A chain drive on a moving carriage must be shut in against fingers, sleeves and lint. The datum is the motor's axis on the outer face of its mounting plate. The chain is 57 mm wide, runs from 29 mm above the axis to 124 mm below, and its sprocket hubs stand out 26.7 mm; a bearing housing begins at 30.7 mm. A 20 mm shaft, already fitted, crosses 95.25 mm below the axis. The plate ends 108 mm below it and has two M5 threads 59 mm to the far side, at 0 and 32 mm up; a fixed gusset closes the near side at 47 mm. The guard carries no load but knocks. We build 20 a year.

The depth is tight: hubs at 26.7 mm, housing at 30.7 mm. A cover 30 mm deep in 1.21 mm sheet leaves 2.1 mm inside and 0.7 mm outside. DC01 folds easily and is powder-coated.

The shaft is in place first, so the guard has to come from the far side. Its face has a 26 mm slot, open toward the gusset, that slides over the shaft with 3 mm to spare above and below. The near side has no wall, because the gusset closes it.

By itself, the slot leaves the chain within reach. The bearing housing is 62 mm wide and covers the slot only to 31 mm from the shaft's axis, so a hole 16 mm wide and 26 mm high stays open beside the gusset, with the chain 15 mm behind it. The guard can't fill it, since its slot has to pass the shaft. So the gusset's designer is asked for a welded tongue of 3 mm sheet, 22 mm high and 27 mm long, level with the shaft and flush with the outside of the guard's face. The slot slides over it with 2 mm to spare above and below. Until the gusset has its tongue, the carriage must not run under power.

Top, far side and floor are folded from the face. The far wall ends in an outward tab with two 5.5 mm holes, reached from outside. The floor passes 3.7 mm under the chain. It carries a 16 mm lip that closes the gap below the mounting plate, where the chain would otherwise be open from behind.

CAD program (CadQuery, mm):

```python
"""Chain guard. Its origin is on the motor's axis, on the guard's outer face, 30 mm out from the mounting plate; x points to the near side, y up and z back to the plate."""

import cadquery as cq

SHEET_18 = 1.21
CLEAR = {3: 3.4, 4: 4.5, 5: 5.5, 6: 6.6, 8: 9, 10: 11}  # ISO 273
SHAFT_D = 20
MOTOR_FRAME = 90
CHAIN_PITCH = 9.525
CHAIN_SPAN = 10 * CHAIN_PITCH
GUARD_Y, GUARD_W, GUARD_DROP, GUARD_TAB, GUARD_SCREWS = 46, 30, 126, 22, ((59, 0), (59, 32))


def bend_radius(t):
    return round(1.3 * t * 2) / 2


def setback(t):
    return bend_radius(t) + t


t, r, back, top = SHEET_18, bend_radius(SHEET_18), setback(SHEET_18), MOTOR_FRAME / 2
x = GUARD_Y - back
tab_end = GUARD_Y + GUARD_TAB
lip_z = GUARD_W - 1
lip_end = -GUARD_DROP + 16

# face, far wall and the tab that is screwed to the plate
side = (
    cq.Workplane("XZ", origin=(0, top, 0))
    .moveTo(x, 0)
    .lineTo(-x, 0)
    .tangentArcPoint((-GUARD_Y, back), relative=False)
    .lineTo(-GUARD_Y, GUARD_W - back)
    .tangentArcPoint((-GUARD_Y - r, GUARD_W - t), relative=False)
    .lineTo(-tab_end, GUARD_W - t)
    .lineTo(-tab_end, GUARD_W)
    .lineTo(-GUARD_Y - r, GUARD_W)
    .tangentArcPoint((-GUARD_Y + t, GUARD_W - back), relative=False)
    .lineTo(-GUARD_Y + t, back)
    .tangentArcPoint((-x, t), relative=False)
    .lineTo(x, t)
    .close()
    .extrude(top + GUARD_DROP)
)

# top wall, face, floor and the floor's lip
ends = (
    cq.Workplane("YZ")
    .moveTo(top + back, GUARD_W - back)
    .lineTo(top + back, back)
    .tangentArcPoint((top, 0), relative=False)
    .lineTo(-GUARD_DROP, 0)
    .tangentArcPoint((-GUARD_DROP - back, back), relative=False)
    .lineTo(-GUARD_DROP - back, lip_z - back)
    .tangentArcPoint((-GUARD_DROP, lip_z), relative=False)
    .lineTo(lip_end, lip_z)
    .lineTo(lip_end, lip_z - t)
    .lineTo(-GUARD_DROP, lip_z - t)
    .tangentArcPoint((-GUARD_DROP - r, lip_z - back), relative=False)
    .lineTo(-GUARD_DROP - r, back)
    .tangentArcPoint((-GUARD_DROP, t), relative=False)
    .lineTo(top, t)
    .tangentArcPoint((top + r, back), relative=False)
    .lineTo(top + r, GUARD_W - back)
    .close()
    .extrude(x, both=True)
)

# slides over the shaft; its mouth stays open until the gusset has its tongue
slot = (
    cq.Workplane("XY")
    .center(x, -CHAIN_SPAN)
    .slot2D(2 * x + SHAFT_D + 6, SHAFT_D + 6)
    .extrude(t)
)

screws = (
    cq.Workplane("XY", origin=(0, 0, GUARD_W))
    .pushPoints([(-y, z) for y, z in GUARD_SCREWS])
    .circle(CLEAR[5] / 2)
    .extrude(-t)
)

result = side.union(ends).cut(slot).cut(screws)
```
